A smooth motor can, 6 mm across and 15 mm long, lies on the flat deck of a toy car and has to be held there by this piece. Taking the motor's axis as datum, with x along it, one M2 screw stands 6.0 mm behind the axis and the other 6.0 mm ahead, 5 mm further along x; their heads are 3.5 mm across and 1.3 mm high. The rear screw is fixed to the driven axle's bearing, and the gears accept centres only 0.2 mm closer or 0.15 mm wider than nominal. A solar panel covers the deck from 5.5 mm ahead of the axis, 2 mm up, and its pad starts at 9.5 mm. Home builders fit it without adjustment, and a dead motor must come out again; 100,000 a year.

The clip has to place the motor as well as hold it. I wrap a saddle from 0.38 mm stainless 304 strip, which is springy and needs no plating, with a flat foot on each side.

The saddle is 5.9 mm inside, so it springs open by 0.1 mm and centres itself on the can. Its free height is also 5.9 mm, so tightening the screws presses the can onto the deck. Slackening one lets the motor slide out endwise.

The holes are round and 2.1 mm, close on M2; slots would invite a wrong mesh. Each foot has two of them, 5 mm apart.

Foot and screw head together stand 1.68 mm high, which leaves 0.32 mm under the panel. The toe ends 8.1 mm from the axis, short of the pad. The saddle is 7.5 mm wide and the feet 9.5 mm.

The part in build123d (millimetres):

```python
"""Motor clip. A saddle over the motor, along x, with both feet on z = 0."""

from math import sqrt
from build123d import *

WHEELBASE = 50
WHEEL_D = 30
PLATE_T = 2
SCREW_PITCH = 5  # in brackets and clip
SCREW_HOLE = 2.1  # close on M2: the screws locate brackets and clip
AXLE_DROP = 7  # from the plate's underside to the axle
CORNER_R = 0.8  # of the feet of bracket and clip
MODULE = 0.5
MESH_PLAY = 0.2  # added to the centre distance; the car's weight takes 0.06 of it back in the bearing
GEAR_TEETH = 50
PINION_TEETH = 8
MOTOR_D = 6
CLIP_T = 0.38  # stock strip
CLIP_W = 9.5  # over the feet
CLIP_FOOT = 3.8  # their length at that width
CLIP_SHOULDER_R = 0.4
SADDLE_W = 7.5
CLIP_BEND_R = 0.4
CLIP_EDGE = 2.1  # from a hole's centre to the end of its foot
CLIP_BORE = 5.9  # the saddle springs open by 0.1 on the can, and centres it
CLIP_PINCH = 0.1  # it is this much lower than the can, which the screws so press onto the plate
AXLE_Z = WHEEL_D / 2
REAR_Y = -WHEELBASE / 2
PLATE_Z = AXLE_Z + AXLE_DROP
DECK_Z = PLATE_Z + PLATE_T
PITCH_CENTRES = MODULE * (GEAR_TEETH + PINION_TEETH) / 2
CENTRES = PITCH_CENTRES + MESH_PLAY
MOTOR_Z = DECK_Z + MOTOR_D / 2
MOTOR_Y = REAR_Y + sqrt(CENTRES**2 - (MOTOR_Z - AXLE_Z) ** 2)
CLIP_REACH = MOTOR_Y - (REAR_Y + SCREW_PITCH / 2)  # its rear foot sits on a screw of the gear's own bracket, which fixes the centres
SADDLE_Z = MOTOR_D - CLIP_PINCH - CLIP_BORE / 2  # the middle of its arc, above the feet

inner, crown, toe = CLIP_BORE / 2, SADDLE_Z, CLIP_REACH + CLIP_EDGE
outer = inner + CLIP_T
with BuildPart() as clip:
    with BuildSketch(Plane.YZ) as section:
        with BuildLine():
            Polyline((inner, crown), (inner, 0), (toe, 0), (toe, CLIP_T), (outer, CLIP_T), (outer, crown))
            ThreePointArc((outer, crown), (0, crown + outer), (-outer, crown))
            Polyline((-outer, crown), (-outer, CLIP_T), (-toe, CLIP_T), (-toe, 0), (-inner, 0), (-inner, crown))
            ThreePointArc((-inner, crown), (0, crown + inner), (inner, crown))
        make_face()
        for side in (-1, 1):
            fillet(section.vertices().sort_by_distance((side * outer, CLIP_T))[0], CLIP_BEND_R)
            fillet(section.vertices().sort_by_distance((side * inner, 0))[0], CLIP_BEND_R + CLIP_T)
    extrude(amount=CLIP_W / 2, both=True)
    with BuildSketch() as plan:
        Rectangle(SADDLE_W, 2 * toe)
        with GridLocations(0, 2 * toe - CLIP_FOOT, 1, 2):
            Rectangle(CLIP_W, CLIP_FOOT)
        fillet(plan.vertices().filter_by_position(Axis.Y, -CLIP_REACH, CLIP_REACH), CLIP_SHOULDER_R)
        toes = plan.vertices().group_by(Axis.Y)
        fillet(toes[0] + toes[-1], CORNER_R)
        with GridLocations(SCREW_PITCH, 2 * CLIP_REACH, 2, 2):
            Circle(SCREW_HOLE / 2, mode=Mode.SUBTRACT)
    extrude(amount=2 * MOTOR_D, mode=Mode.INTERSECT)

result = clip.part
```
